Halfway up a cord-driven toy arm, one ring ends the four cords that bend the lower half and lets four others pass to the upper half. Take its middle as the datum. Crosses with 4 mm pins, reaching from 7.6 to 12.4 mm off the axis, sit 9.5 mm above and below, with the forks for them along y above and along x below. The joint below must bend 15° and stop before 20°; its next ring is 48 mm across, 11 mm high and 19 mm down. The joint above is locked by four clips, 4 mm wide, that hook into the rim on the diagonals. Cord anchors with 3 mm pegs stand 19.5 mm out on both axes and pull down with 48 N in all. The passing cords, 0.8 mm thick, slant from 2.8 mm off the axis below to 19.5 mm at the next ring above. Two more of the same thickness, which turn and close the claw, run up the middle. The lower pins carry up to 128 N. 50,000 a year.

The rim doubles as the bending stop. At 48 mm across and 11 mm high it leaves 8 mm to the ring below, and the two meet at about 19.5°.

A 1.6 mm web with ribs joins the rim to a 5 mm high hub, which is open in the middle for the cords. Two forks stand on it above and two hang below. Each pin rests on a saddle 2 × 2.2 mm, so 128 N over two saddles gives 64 / 4.4 = 14.5 MPa. Separate prongs beside the saddle hold the pin in and take twist, and slots keep the cords' load off them.

Four seats, 2 mm above the middle, take the anchors from above, so their pull presses them home. Narrow slots beside the saddles let the other cords slant outward. Four notches in the top edge take the clips.

It is moulded in ABS along its axis. Each half of the mould reaches through the web to form the far forks' barbs, so there are no side actions.

CAD program (CadQuery, mm):

```python
"""Lower middle ring."""

import math
import cadquery as cq

DRAFT, LEAST_DRAFT = 1, 0.6
LEAST_SHUT_OFF = 3
PLAY = 0.2
PITCH = 19
RING_R, RIM_H, RIM_WALL, BAND_Z, WEB, HUB_H = 24, 11, 2, 2, 1.6, 5
SCALLOP, NOTCH_AT, NOTCH_Z = 0.7, 45, 2.2
CORD_R = 19.5
PAST_SADDLE = 1.58
ANCHOR_D = 3
SEAT_H = 2
PIN_D, FORK_IN, FORK_T, FORK_W, FORK_TIP, BARB, BARB_AT = 4, 7.8, 4.2, 9, 2.6, 0.45, 1.35
FORK_ROOT_W, SADDLE_W, SADDLE_T = 11.4, 2, 2.4
QUARTERS = (0, 90, 180, 270)
DIAGONALS = [NOTCH_AT + 90 * k for k in range(4)]


def cos(angle):
    return math.cos(math.radians(angle))


def tan(angle):
    return math.tan(math.radians(angle))


def outline(corners, inset=0.0):
    """A closed line through corners (x, y) or (x, y, radius), set in by inset."""
    spots = [cq.Vector(c[0], c[1]) for c in corners]
    hand = math.copysign(1, sum(a.cross(b).z for a, b in zip(spots, spots[1:] + spots[:1])))
    turns = []
    for k, spot in enumerate(spots):
        come = (spot - spots[k - 1]).normalized()
        go = (spots[(k + 1) % len(spots)] - spot).normalized()
        bend = math.atan2(come.cross(go).z, come.dot(go))
        spot = spot + cq.Vector(-come.y - go.y, come.x + go.x) * (hand * inset / (1 + come.dot(go)))
        radius, crown = 0, None
        if len(corners[k]) > 2 and corners[k][2]:
            radius = max(corners[k][2] - inset * hand * math.copysign(1, bend), 0.15)
            crown = spot + (go - come).normalized() * (radius / math.cos(bend / 2) - radius)
        lead = radius * math.tan(abs(bend) / 2)
        turns.append((spot - come * lead, crown, spot + go * lead))
    edges = []
    for (start, crown, end), after in zip(turns, turns[1:] + turns[:1]):
        if crown is not None:
            edges.append(cq.Edge.makeThreePointArc(start, crown, end))
        edges.append(cq.Edge.makeLine(end, after[0]))
    return cq.Wire.assembleEdges(edges)


def rect(x0, x1, y0, y1, radius=0):
    return [(x0, y0, radius), (x1, y0, radius), (x1, y1, radius), (x0, y1, radius)]


def both_ends(corners):
    """Corners on the +x side, followed by their mirror images."""
    return corners + [(-c[0], *c[1:]) for c in corners[::-1] if c[0]]


def turned(part, angles):
    """Copies of a part, turned about the z axis."""
    return part.newObject([part.val().rotate((0, 0, 0), (0, 0, 1), angle) for angle in angles])


def loft(sections, plane="XY"):
    """A ruled solid through several (height, wire)."""
    base = cq.Location(cq.Plane.named(plane))
    wires = [wire.moved(base * cq.Location((0, 0, z))) for z, wire in sections]
    return cq.Workplane(obj=cq.Solid.makeLoft(wires, True))


def tiers(corners, levels):
    """A solid through one outline at several (height, inset)."""
    return loft([(z, outline(corners, inset)) for z, inset in levels])


def prism(corners, z0, z1, plane):
    """An outline drawn from z0 to z1."""
    return loft([(z0, outline(corners)), (z1, outline(corners))], plane)


def wedge(x0, x1, half, z0, z1, leans):
    """A block about y = 0 that widens from z0 to z1, by one angle each at x0, at x1 and at its sides."""
    back, front, side = (abs(z1 - z0) * tan(lean) for lean in leans)
    return loft([
        (z0, outline(rect(x0, x1, -half, half))),
        (z1, outline(rect(x0 - back, x1 + front, -half - side, half + side))),
    ])


def lathe(profile):
    """A profile of (radius, height) turned about the z axis."""
    return cq.Workplane("XZ").polyline(profile).close().revolve(360, (0, 0, 0), (0, 1, 0))


def slab(corners, z0, z1):
    """A pad that is widest at the parting, z = 0."""
    return tiers(corners, [(z0, -z0 * tan(DRAFT)), (0, 0), (z1, z1 * tan(DRAFT))])


def window(corners, z0, z1):
    """An opening that is narrowest where the mould's halves meet, z = 0."""
    return tiers(corners, [(z0, z0 * tan(DRAFT)), (0, 0), (z1, -z1 * tan(DRAFT))])


def forks(body, pivot, web):
    """Two forks that stand on a web and click over the pins of a cross: at +-y above the web, at +-x below it.

    The cords draw each pin onto a saddle; the tapered prongs on either side of it take only the twist, and spring from the level of the hub.
    """
    way, r = math.copysign(1, pivot - web), (PIN_D + PLAY) / 2
    root = (HUB_H - PITCH) / 2

    def at(x, z):
        return (x, pivot + way * z)

    def back(z):
        # runs on into the leaning face of the window
        return FORK_IN + FORK_T + (BARB_AT + way * (pivot - z)) * tan(LEAST_SHUT_OFF)

    levels = ((web, FORK_ROOT_W, 0.1), (pivot + way * FORK_TIP, FORK_W, -0.03))
    fork = loft([(z, outline(rect(-w / 2, w / 2, FORK_IN - grow, back(z), 0.6))) for z, w, grow in levels])
    fork = fork.cut(prism(
        both_ends([(*at(r, -r), r - 0.05), at(r + 0.05, BARB_AT), at(r + 0.5, FORK_TIP + 0.1)]), -15, 0, "XZ"
    ))
    for side in (-1, 1):
        fork = fork.cut(prism([
            at(side * SADDLE_W / 2, -0.2),
            (*at(side * (SADDLE_W / 2 + 0.08), root), 0.45),
            (*at(side * (r - 0.02), root), 0.45),
            at(side * (r + 0.06), -0.2),
        ], -15, 0, "XZ"))

    turns = [a + 90 * (way < 0) for a in (0, 180)]
    body = body.union(turned(fork, turns))

    # The openings under the barbs, through which the far half of the mould forms them
    opening = wedge(
        FORK_IN + SADDLE_T, FORK_IN + FORK_T + 0.03, PIN_D / 2 + 0.15,
        pivot + way * BARB_AT, web - way * 3, (LEAST_SHUT_OFF, LEAST_SHUT_OFF, LEAST_DRAFT),
    )
    body = body.cut(turned(opening, [a + 90 * (way > 0) for a in (0, 180)]))

    for side in (-1, 1):
        barb = prism(
            [at(side * (r + 0.4), 0), at(side * (r - BARB), BARB_AT), at(side * (r + 0.6), FORK_TIP - 0.2)],
            -FORK_IN - SADDLE_T - 0.1, -FORK_IN - FORK_T + 0.1, "XZ",
        )
        body = body.union(turned(barb, turns))
    return body


h, inner = RIM_H / 2, RING_R - RIM_WALL
body = lathe([
    (0, -WEB / 2), (inner - 0.3, -WEB / 2), (inner - 0.15, -h), (RING_R - 0.3, -h), (RING_R, BAND_Z),
    (RING_R - 0.1, h), (inner + 0.3, h), (inner - 0.1, WEB / 2), (0, WEB / 2),
])

# The two long recesses in the lower edge of the rim, with blunt ends
low_r, top = RING_R - 0.3, BAND_Z - 0.4
end = RING_R * cos(66)
band = lathe([
    (low_r - SCALLOP, -h - 0.01), (RING_R + 2, -h - 0.01), (RING_R + 2, top + 0.5), (RING_R - SCALLOP, top + 0.5),
])
recess = band.intersect(prism([(end, -h - 1), (end + 3, top, 4.5), (30, top), (30, -h - 1)], -30, 30, "YZ"))
body = body.cut(turned(recess, DIAGONALS[::2]))

# Hub
hub_out, hub_in = FORK_IN + FORK_T + 0.3, FORK_IN - 0.3
body = body.union(slab(rect(-hub_out, hub_out, -hub_out, hub_out, 6.3), -HUB_H / 2, HUB_H / 2))
body = body.cut(window(rect(-hub_in, hub_in, -hub_in, hub_in, 1.5), -3, 3))
for side in (-1, 1):
    z0, z1 = side * HUB_H / 2, side * WEB / 2
    bore = lathe([(0, z0), (1.3, z0), (1.3 - abs(z1 - z0) * tan(2), z1), (0, z1)])
    body = body.cut(turned(bore.translate((12.3, 0, 0)), DIAGONALS))

# Four bosses for the bending cords: seats for the anchors where the cords end
seat = lathe([(0, -1.6), (2.4, -1.6), (3, 0), (2.4, SEAT_H), (0, SEAT_H)])
anchor = lathe([
    (0, SEAT_H), (ANCHOR_D / 2, SEAT_H), (ANCHOR_D / 2, -0.9), (ANCHOR_D / 2 + 0.7 * tan(10), -1.6), (0, -1.6),
])
body = body.union(turned(seat.translate((CORD_R, 0, 0)), QUARTERS))
body = body.cut(turned(anchor.translate((CORD_R, 0, 0)), QUARTERS))

# Openings and ribs in the web
opening = window([(20.6, 5, 0.6), (16, 3.6, 0.6), (16, -3.6, 0.6), (20.6, -5, 0.6)], -1, 1)
body = body.cut(turned(opening, DIAGONALS))
rib = slab(rect(12.6, inner + 0.4, -0.6, 0.6), -2, 2.3)
body = body.union(turned(rib, [a + side * 21 for a in DIAGONALS for side in (-1, 1)]))

body = forks(body, PITCH / 2, 0)
body = forks(body, -PITCH / 2, 0)

# The upper cords slant out through these, beside the saddles, to the rim of the next ring.
levels = ((-2.1, FORK_IN - 0.6, 0.42), (HUB_H / 2 + 0.7, FORK_IN + SADDLE_T + 0.2, 0.49))
cord_notch = loft([
    (z, outline(rect(FORK_IN - 0.4 - half, reach, PAST_SADDLE - half, PAST_SADDLE + half)))
    for z, reach, half in levels
])
body = body.cut(turned(cord_notch, QUARTERS))

# Notches in the upper edge of the rim
rim_notch = prism(both_ends([(2.7, h + 0.1), (2.3, NOTCH_Z, 0.3)]), RING_R - 3, RING_R + 1, "YZ")
body = body.cut(turned(rim_notch, DIAGONALS))

# The two grooves down the outside by which the rings are lined up
index_line = loft([
    (z, outline(rect(r - 0.35, r + 1, -half, half)))
    for z, r, half in ((-h - 0.1, low_r, 0.55), (top, RING_R, 0.4))
])
body = body.cut(turned(index_line, DIAGONALS[::2]))

result = body
```
